Each drive wheel of a robotic mower has a recess in its outer face, and this cap closes it over the axle nut. The recess's floor is the datum. Its outline is 97 mm in radius, with six steps in to 87 mm, midway between six spokes. Four slots, 10.8 x 3 mm, go through the 3.5 mm floor every 90° from a spoke, with their outer edges at 46 mm radius. In the centre the shaft's end stands 14.6 mm high. One spoke carries a glued colour insert, 21.8 x 13.8 x 6 mm, between 65 and 87 mm radius. Nothing may stand more than 20 mm above the floor, or it would pass the body's side. The cap carries no drive load, but meets sun, mud and plants, and must come off for service. We need 80,000 a year.

Sun and a visible face point to ASA, moulded with an even 2.6 mm wall. The outline is that of the recess's floor less 0.3 mm all round, and the six steps keep the cap from turning.

The middle rises as a hexagonal boss to 18 mm. Its underside at 15.4 mm clears the shaft by 0.8 mm. Six stepped slots, 14 mm wide, lie along the spokes, and one takes the insert. Scallops fill the spaces between them.

Four snap tongues, 10 mm wide, catch under the wheel's floor with 0.6 mm barbs. They are about 15 mm long and 2.4 mm thick at the root, so snapping in strains them by 3 x 2.4 x 0.6 / (2 x 15²) = 1%. The catching faces slope, so that they let go when the cap is prised up. No tool would get under a plain edge, which lies 11.7 mm above the floor: the recess widens by 2° toward its mouth, so the gap there is only 0.3 + 11.7 x tan 2° = 0.7 mm. So the edge has a notch for a screwdriver, 10 mm wide and 3 mm deep, which opens the gap to 3.7 mm. It is at the end of the spoke opposite the insert, in line with a tongue. Each tongue costs a slide in the mould.

Six short feet at 80 mm radius stand on the floor and keep the face from being pushed in.

The part in build123d (millimetres):

```python
"""Wheel cap. The recess's floor is at z = 20 (WEB_Z), and the visible face points up."""

import math
from build123d import *

WALL = 3.5  # the wheel's floor, which the snap tongues grip
BARB, RAMP = 0.6, 0.5  # of a snap tongue; its catching face falls by RAMP, so that a lid can be prised off
WEB_Z = 20
SPOKES = 6
CAP_R, CAP_NOTCH = 97, 87
CAP_FACE = [(0, 38), (22, 37.5), (38, 31), (40, 31), (43, 34), (90, 35.5), (101, 33.5)]
CAP_T, CAP_SLOT, CAP_FLOOR, CAP_STEP, CAP_CLIP = 2.6, (55, 90, 14), 28, 31, 46
SCALLOP = [(31.5, 66, 4), (37, 52, 2.5)]  # between the spokes, at its floor and over the face: height, inner end, half width there


def tan(degrees):
    return math.tan(math.radians(degrees))


def polar(r, degrees):
    return r * math.cos(math.radians(degrees)), r * math.sin(math.radians(degrees))


def oblong(x0, x1, y0, y1, r=0):
    return [(x1, y0, r), (x1, y1, r), (x0, y1, r), (x0, y0, r)]


def outline(points, grow=0.0):
    """A closed wire through (x, y, corner radius), anticlockwise, moved outward by grow."""
    corners = []
    for a, p, b in zip([points[-1], *points], points, [*points[1:], points[0]]):
        u, v = (Vector(*p[:2]) - Vector(*a[:2])).normalized(), (Vector(*b[:2]) - Vector(*p[:2])).normalized()
        turn = math.atan2(u.cross(v).Z, u.dot(v))
        tip = Vector(*p[:2]) + Vector(u.Y + v.Y, -u.X - v.X) * (grow / (1 + u.dot(v)))
        if len(p) > 2 and p[2]:
            r = max(p[2] + grow * math.copysign(1, turn), 0.3)
            cut = r * abs(math.tan(turn / 2))
            corners.append((tip - u * cut, tip + (v - u).normalized() * (r / math.cos(turn / 2) - r), tip + v * cut))
        else:
            corners.append((tip,))
    edges = []
    for here, then in zip(corners, [*corners[1:], corners[0]]):
        edges += [Edge.make_three_point_arc(*here)] if len(here) > 1 else []
        edges.append(Edge.make_line(here[-1], then[0]))
    return Wire(edges)


def prism(points, z0, z1, draft=0.0, grow=0.0, on=Plane.XY):
    """The outline, grown, extruded from z0 to z1; it narrows toward z1 by draft."""
    start = Pos(0, 0, z0) * outline(points, grow)
    if draft:
        return on.location * Solid.make_loft([start, Pos(0, 0, z1) * outline(points, grow - abs(z1 - z0) * tan(draft))], ruled=True)
    return on.location * Solid.extrude(Face(start), (0, 0, z1 - z0))


def turned(profile):
    """The profile (radius, z, and a corner radius where it has one), turned about Z."""
    wire = Plane.XZ.location * outline(profile) if any(p[2:] for p in profile) else Wire.make_polygon([(r, 0, z) for r, z in profile])
    return Solid.revolve(Face(wire), 360, Axis.Z)


def peg(x, y, z0, z1, d, draft=0.6):
    """A round boss or cored hole, d across at z0, narrowing toward z1."""
    long, axis = abs(z1 - z0), Plane((x, y, z0), (1, 0, 0), (0, 0, z1 - z0))
    return Solid.make_cone(d / 2, d / 2 - long * tan(draft), long, axis) if draft else Solid.make_cylinder(d / 2, long, axis)


def round_about(count, first=0):
    return [Rot(0, 0, first + 360 * k / count) for k in range(count)]


def hexagon(af, r=0):
    return [(*polar(af / math.sqrt(3), 60 * k), r) for k in range(6)]


def clip(x, y, way, floor, root, ramp=RAMP):
    """A snap tongue, 10 wide, that hangs from root; its notch grips a floor whose top is at that height."""
    top, low = root - floor, -WALL
    with BuildPart() as tongue:
        add(prism(oblong(-1.5, BARB, -5, 5), low - 3, top, -0.55))
        add(prism([(-0.6, low - 3), (3, low - 3), (3, 0), (0, 0), (0, low), (BARB, low - ramp), (BARB, low - 0.9)], -7, 7, on=Plane.XZ), mode=Mode.SUBTRACT)
    return Pos(x, y, floor) * Rot(0, 0, way) * tongue.part


def lobed(r, notches):
    """A circle with straight-sided steps: (angle, radius, half angle at the step's floor, half angle at its mouth)."""
    edges, marks = [], sorted(notches)
    for (a, to, floor, mouth), (b, _, _, then) in zip(marks, [*marks[1:], (marks[0][0] + 360, *marks[0][1:])]):
        arc = lambda radius, start, end: Edge.make_three_point_arc(polar(radius, start), polar(radius, (start + end) / 2), polar(radius, end))
        edges += [Edge.make_line(polar(r, a - mouth), polar(to, a - floor)), arc(to, a - floor, a + floor), Edge.make_line(polar(to, a + floor), polar(r, a + mouth)), arc(r, a + mouth, b - then)]
    return Wire(edges)


def cap_outline(z0, z1, grow=0.0, draft=0.0):
    """Six spokes with a notch between each two; it widens toward z1 by draft."""
    wire = lambda z, g: Pos(0, 0, z) * lobed(CAP_R + g, [(30 + 60 * k, CAP_NOTCH + g, 11 - 0.3 * g, 16 - 0.3 * g) for k in range(SPOKES)])
    return Solid.make_loft([wire(z0, grow), wire(z1, grow + abs(z1 - z0) * tan(draft))], ruled=True)


def cap_clips():
    return [(*polar(CAP_CLIP, a), a) for a in range(0, 360, 90)]


def cap_face(wall):
    """The cap's face: a boss in a round recess, stepped slots and scallops; with wall, its underside."""
    inner, outer, wide = CAP_SLOT
    with BuildPart() as face:
        add(turned([(0, 10), (CAP_FACE[-1][0], 10), *((r + (0.4 * wall if r < CAP_CLIP else 0), z - wall) for r, z in CAP_FACE[:2:-1]), (0, CAP_FACE[2][1] - wall)]))
        (_, top), (crown, _), (foot, floor) = CAP_FACE[:3]
        add(Solid.make_loft([Pos(0, 0, floor - wall - 1) * outline(hexagon(2 * foot - 4, 24), -0.4 * wall), Pos(0, 0, top - wall) * outline(hexagon(2 * crown, 14), -0.4 * wall)], ruled=True))
        slot = prism(oblong(inner, outer - 3, -wide / 2, wide / 2, 1.5), CAP_FLOOR - wall, 40, -5, grow=0.75 * wall)
        mouth = prism(oblong(inner - 1.5, outer - 3, -wide / 2, wide / 2, 1.5), CAP_STEP - wall, 40, -38, grow=0.8 + 0.5 * wall)
        scallop = Solid.make_loft([Pos(0, 0, z - wall) * outline([(x, y, 2), (x, -y, 2), (110, -y - (110 - x) * tan(30), 2), (110, y + (110 - x) * tan(30), 2)], 0.4 * wall) for z, x, y in SCALLOP], ruled=True)
        for cut, first in ((slot, 0), (mouth, 0), (scallop, 30)):
            add([turn * cut for turn in round_about(SPOKES, first)], mode=Mode.SUBTRACT)
    return face.part


def wheel_cap_outside():
    with BuildPart() as outside:
        add(cap_face(0))
        add(cap_outline(12, 42, -0.3), mode=Mode.INTERSECT)
        add(prism(oblong(-110, 3.3 - CAP_R, -5, 5, 1), 10, 40), mode=Mode.SUBTRACT)  # notch to prise it off, 3 deep, opposite the insert
    return outside.part


def wheel_cap_room():
    with BuildPart() as room:
        add(cap_face(CAP_T))
        add([clip(*c, WEB_Z, 40) for c in cap_clips()] + [turn * peg(80, 0, WEB_Z, 40, 2.6, -0.6) for turn in round_about(SPOKES)], mode=Mode.SUBTRACT)
    return room.part


outside = wheel_cap_outside()
room = wheel_cap_room()

with BuildPart() as shell:
    add(outside)
    add(room, mode=Mode.SUBTRACT)

result = shell.part
```
